This part closes the top and both ends of an electronics case, and lets in the cooling air that a fan draws out elsewhere.

Datum: middle of the case's underside, x across, y towards the connectors, z up, in mm.
- The frame inside reaches x ±148.55 and z 118.8. Its long faces lie at y −54.5 and y 51.5.
- M4 threads in its top: x 0, y −47.5 and 44.5.
- M4 threads in each end, as (y, z): (−40.5, 103), (−18, 12), (10, 12), (39.5, 103).
- Air: about 24 m³/h through the end at −x only, losing under 20 Pa. The frame is open there from y −50 to 31, z 20 to 95.
- No opening may pass a 12 mm finger.
- Bent frames vary by a few tenths.
- The bay is 340 wide and 135 high. We need 500 a year.

An inverted U covers three faces with two bends. It is laser-cut from 1.2 mm 5052-H32 and measures 300 x 110 x 117 mm outside, its lower edges ending 3 mm above the case's underside.

Bent parts scatter, so there is 0.25 mm of play at each end, which the end screws draw shut. The screw holes are 5.2 mm, giving an M4 screw 0.6 mm each way.

The intake is 27 slots of 22 x 4 mm, three rows of nine, inside the frame's open field. They add up to 2280 mm². At 24 m³/h the air passes at 2.9 m/s and loses about 14 Pa, and 4 mm keeps fingers out.

The slots must end up at −x. The low screws at y −18 and 10 see to that: turned round, the cover's holes miss them by 8 mm.

The part in CadQuery (millimetres):

```python
"""Cover."""

import cadquery as cq

WIDTH, DEPTH, HEIGHT = 300, 110, 120
COVER_T, COVER_EDGE, COVER_CORNER = 1.2, 3, 2  # corner radius
COVER_HOLE = 5.2  # room for the bends' scatter; the side screws draw the play shut
PANEL_Y, WALL_Y = -DEPTH / 2 + 0.5, DEPTH / 2 - 3.5  # outer faces
LIP_HOLE = 7
TOP_Y = (PANEL_Y + LIP_HOLE, WALL_Y - LIP_HOLE)
SIDE_HOLE = 12
FLOOR_LIP_Y = (-18, 10)  # uneven, so that the cover goes on one way round only
PANEL_LIP = 22
TAB_W = 16
CORNER_Z = 103
TAB_Y = PANEL_LIP - TAB_W / 2
VENT_L, VENT_W, VENT_FIRST, VENT_PITCH, VENT_Z = 22, 4, -36, 8, (32, 58, 84)
VENTS = [(VENT_FIRST + k * VENT_PITCH, z) for k in range(9) for z in VENT_Z]

TAB_HOLES = [(PANEL_Y + TAB_Y, CORNER_Z)]
LIP_HOLES = [*[(y, SIDE_HOLE) for y in FLOOR_LIP_Y], (WALL_Y - SIDE_HOLE, CORNER_Z)]

inside = (
    cq.Workplane("XY", origin=(0, 0, COVER_EDGE))
    .box(WIDTH - 2 * COVER_T, DEPTH, HEIGHT - COVER_T - COVER_EDGE, centered=(True, True, False))
    .edges("|Y and >Z")
    .fillet(COVER_T)
)
cover = (
    cq.Workplane("XY", origin=(0, 0, COVER_EDGE))
    .box(WIDTH, DEPTH, HEIGHT - COVER_EDGE, centered=(True, True, False))
    .edges("|Y and >Z")
    .fillet(2 * COVER_T)
    .cut(inside)
    .edges("|X and <Z")
    .fillet(COVER_CORNER)
)

top_holes = (
    cq.Workplane("XY", origin=(0, 0, HEIGHT))
    .pushPoints([(0, y) for y in TOP_Y])
    .circle(COVER_HOLE / 2)
    .extrude(-COVER_T)
)
side_holes = (
    cq.Workplane("YZ")
    .pushPoints(TAB_HOLES + LIP_HOLES)
    .circle(COVER_HOLE / 2)
    .extrude(WIDTH / 2, both=True)
)
intake = (
    cq.Workplane("YZ", origin=(-WIDTH / 2, 0, 0))
    .pushPoints(VENTS)
    .slot2D(VENT_L, VENT_W, 90)
    .extrude(COVER_T)
)

result = cover.cut(top_holes).cut(side_holes).cut(intake)
```
